We need the rear roof of a palm-sized quadcopter. It hides the electronics and guides the power button. Datum: craft centre, y forward, z = 0 on the frame it stands on. Millimetres.

- The frame's edge runs through (±11, −49.2), (±17.2, −43.3) and (±18.2, 18).
- A front cover meets it along a line through (±18.2, 18) and (±12.8, 23.8), then straight across. Its deck there is 25.6 wide and 7.3 high.
- Frame collars with a 3.35 mouth, 0.8 high, stand at (±9.5, −1) and (0, −44.3). Screws of 1.4 come up through them and reach z 2.8.
- The button is 8.6 across at (0, 12.5), with its face at z 7.8. A 10.8 flange on it must be stopped at z 5.7, and a 1.3 wide slot in the flange's rear must keep it from turning.
- Folded propeller blades pass above z 8 within 12 of the centre line.
- Finger loads only; dry use; 100,000 a year.

A roof that carries only a finger can be thin, so it is a 1.0 mm ABS shell, moulded and parted at its rim. The deck is crowned by 0.2 mm and falls to the sides in slightly bulged facets. It tops out at z 7.5, under the folded blades.

A collar hangs from the deck round the button. Its bore is 8.85 mm, which gives 0.125 mm a side, and its lower end at z 5.7 is the flange's upper stop. A 1 mm key beside it enters the flange's slot.

Three 3.0 mm bosses drop into the frame's collars and take the screws from below, so the deck shows none. They are cored right up to the deck, because a solid boss would leave a sink mark on the visible face. The front edge stays 0.1 mm short of the seam line so the two covers don't fight for the same place.

CAD program (FreeCAD, mm):

```python
"""Top cover. Heights run from the craft's feet: the brief's z = 0, on the frame, is Z_FRAME = 33 here."""

import FreeCAD as App
import Part
from FreeCAD import Vector
from math import atan2, cos, pi, radians, sin, sqrt, tan

WALL, DRAFT = 1.0, 1.0
BLEND, CORNER_R, CREASE_R = WALL / 2, 0.8, 1.5  # radii inside the shell: between roof and walls, between two walls, behind the deck's creases
Z_FRAME = 33
Z_BLADE = 43
TAIL = [(11, -49.2, 3), (17.2, -43.3, 6)]
WAIST, CHEVRON, SEAM_GAP = (18.2, 18), (12.8, 23.8), 0.1
TOP_ROWS = [(-52, 7.3, 37, 17.7, 32.7), (-39, 9.1, 38.6, 18, 33.3), (-26, 10.5, 39.5, 18.2, 33.5), (-13, 11.6, 40, 18.4, 33.5),
            (0, 12.2, 40.2, 18.6, 33.5), (13, 12.6, 40.3, 18.8, 33.5), (26, 12.8, 40.3, 19, 33.5)]
CROWN, FACET_BULGE, COVER_WALL = 0.2, 0.3, 1.0
TAIL_BEVEL, TAIL_SLOPE = (-46.2, 37.8), 35  # y and z of its crease
SMALL_PILOT = 1.1
SMALL_BOSS = 3.0
TOP_SCREWS = [(9.5, -1), (-9.5, -1), (0, -44.3)]
RUNNING = 0.25
BUTTON_Y = 12.5
BUTTON_D = 8.6
Z_COLLAR = 38.7


def slope(angle):
    return tan(radians(angle))


def polar(r, angle, z=0):
    return Vector(r * cos(angle), r * sin(angle), z)


def both_sides(half):
    """A right half's corners and their mirror images."""
    return half + [(-x, y, r) for x, y, r in half[::-1]]


def rounded(corners, z, inset=0, least=0.3):
    """The outline of a convex plan with corners (x, y, radius), counterclockwise, with no radius under the least."""
    runs = []
    for (x0, y0, _), (x, y, r), (x1, y1, _) in zip(corners[-1:] + corners, corners, corners[1:] + corners[:1]):
        before = atan2(y - y0, x - x0)
        turn = (atan2(y1 - y, x1 - x) - before + pi) % (2 * pi) - pi
        inward = before + turn / 2 + pi / 2
        corner = Vector(x, y, z) + polar(inset / cos(turn / 2), inward)
        radius = max(r - inset, least)
        centre = corner + polar(radius / cos(turn / 2), inward)
        runs.append([centre - polar(radius, inward + k * turn / 2) for k in (-1, 0, 1)])
    edges = []
    for run, after in zip(runs, runs[1:] + runs[:1]):
        edges.append(Part.Arc(*run).toShape())
        edges.append(Part.LineSegment(run[-1], after[0]).toShape())
    return Part.Wire(edges)


def drafted(plan, z0, z1, inset=0, draft=DRAFT, least=0.3):
    """The plan, raised from z0 to z1 and narrowing on its way."""
    return Part.makeLoft([rounded(plan, z0, inset, least), rounded(plan, z1, inset + (z1 - z0) * slope(draft), least)], True, True)


def peg(at, d, z0, z1, draft=DRAFT):
    """A round boss or cored hole, d across at z0 and narrowing toward z1."""
    height = z1 - z0
    if draft:
        return Part.makeCone(d / 2, d / 2 - height * slope(draft), height, Vector(*at, z0))
    return Part.makeCylinder(d / 2, height, Vector(*at, z0))


def bore(body, at, d, z0, z1, lead=0, draft=0):
    """A hole from its mouth at z0, with a lead-in chamfer."""
    body = body.cut(peg(at, d, z0, z1, draft))
    if lead:
        body = body.cut(peg(at, d + 2 * lead, z0, z0 + lead * 1.5, 45))
    return body


TOP_PLAN = both_sides([*TAIL, (WAIST[0], WAIST[1] - SEAM_GAP * 1.5, 0.6), (CHEVRON[0], CHEVRON[1] - SEAM_GAP, 0.6)])


def left(p):
    return Vector(-p.x, p.y, p.z)


def crease_fillet(facet, deck, corner, r):
    """Start, middle and end of the arc that rounds the corner between two outward-curved circles."""
    c1, c2 = facet.Center, deck.Center
    r1, r2 = facet.Radius - r, deck.Radius - r
    d = (c2 - c1).Length
    u = (c2 - c1) * (1 / d)
    along = (r1 ** 2 - r2 ** 2 + d ** 2) / (2 * d)
    across = Vector(-u.z, 0, u.x) * sqrt(r1 ** 2 - along ** 2)
    foot = c1 + u * along
    centre = min((foot + across, foot - across), key=lambda c: (c - corner).Length)
    start = c1 + (centre - c1) * (facet.Radius / r1)
    end = c2 + (centre - c2) * (deck.Radius / r2)
    out = (start + end) * 0.5 - centre
    return start, centre + out * (r / out.Length), end


def roof_section(y, deck, high, side, low, wall, crease_r=0):
    """Across a cover: a crowned deck between two curved facets."""
    edge, foot = Vector(deck - 0.35 * wall, y, high - wall), Vector(side - 0.6 * wall, y, low - 0.8 * wall)
    run = foot - edge
    belly = (edge + foot) * 0.5 + Vector(-run.z, 0, run.x) * (FACET_BULGE / run.Length)
    base = Vector(foot.x, y, Z_FRAME - 4)
    top = Vector(0, y, edge.z + CROWN)
    facet_arc, deck_arc = Part.Arc(foot, belly, edge).toShape(), Part.Arc(edge, top, left(edge)).toShape()
    if crease_r:
        start, middle, end = crease_fillet(facet_arc.Curve, deck_arc.Curve, edge, crease_r)
        edges = [Part.Arc(*points).toShape() for points in (
            (foot, belly, start), (start, middle, end), (end, top, left(end)),
            (left(end), left(middle), left(start)), (left(start), left(belly), left(foot)))]
    else:
        edges = [facet_arc, deck_arc, Part.Arc(left(edge), left(belly), left(foot)).toShape()]
    edges += [Part.LineSegment(a, b).toShape() for a, b in ((left(foot), left(base)), (left(base), base), (base, foot))]
    return Part.Wire(edges)


def tail_bevel(wall):
    y, z = TAIL_BEVEL[0], TAIL_BEVEL[1] - wall / cos(radians(TAIL_SLOPE))
    x = WAIST[0] + 1
    points = [Vector(-x, y - 8, z - 8 * slope(TAIL_SLOPE)), Vector(-x, y + 8, z + 8 * slope(TAIL_SLOPE)), Vector(-x, y - 8, z + 8)]
    return Part.Face(Part.makePolygon(points + points[:1])).extrude(Vector(2 * x, 0, 0))


def canopy(rows, plan):
    """A cover's outer body."""
    body = Part.makeLoft([roof_section(*row, 0) for row in rows], True, False, False, 8)
    body = body.common(drafted(plan, Z_FRAME, Z_BLADE, draft=1.5))
    return body.cut(tail_bevel(0))


def normal_z(face):
    u0, u1, v0, v1 = face.ParameterRange
    return face.normalAt((u0 + u1) / 2, (v0 + v1) / 2).z


def cover_room(rows, plan, screws):
    """The room in a cover, rounded behind the creases and between roof and walls"""
    room = Part.makeLoft([roof_section(*row, COVER_WALL, CREASE_R) for row in rows], True, False, False, 8)
    room = room.common(drafted(plan, Z_FRAME - 3, Z_BLADE, COVER_WALL - 2 * slope(1.5), 1.5, CORNER_R))
    roof, walls = ([edge for face in room.Faces if low < normal_z(face) < high for edge in face.Edges] for low, high in ((0.1, 2), (-0.1, 0.1)))
    room = room.makeFillet(BLEND, [edge for edge in room.Edges
                                   if any(edge.isSame(e) for e in roof) and any(edge.isSame(e) for e in walls)])
    room = room.cut(tail_bevel(COVER_WALL))
    for at in screws:
        room = room.cut(peg(at, SMALL_BOSS, Z_FRAME, Z_BLADE, -DRAFT))
    return room


def cover_pilots(cover, rows, screws):
    """The bosses are cored up to the deck, so that it doesn't sink over them."""
    for x, y in screws:
        (y0, _, z0, *_), (y1, _, z1, *_) = next(span for span in zip(rows, rows[1:]) if span[1][0] >= y)
        top = z0 + (z1 - z0) * (y - y0) / (y1 - y0) - COVER_WALL + 0.05
        cover = bore(cover, (x, y), SMALL_PILOT + 0.05, Z_FRAME, top, 0.15, 0.6)
    return cover


def make_top_cover():
    room = cover_room(TOP_ROWS, TOP_PLAN, TOP_SCREWS)
    room = room.cut(peg((0, BUTTON_Y), BUTTON_D + 2.6, Z_COLLAR, Z_BLADE, -DRAFT))  # guide collar
    room = room.cut(Part.makeBox(1, 1.2, Z_BLADE - Z_COLLAR + 1.7, Vector(-0.5, BUTTON_Y - 6, Z_COLLAR - 1.7)))  # the button's key
    cover = canopy(TOP_ROWS, TOP_PLAN).cut(room)
    cover = bore(cover, (0, BUTTON_Y), BUTTON_D + RUNNING, Z_COLLAR, Z_BLADE, 0.2)
    return cover_pilots(cover, TOP_ROWS, TOP_SCREWS)


result = make_top_cover()
Part.show(result)
```
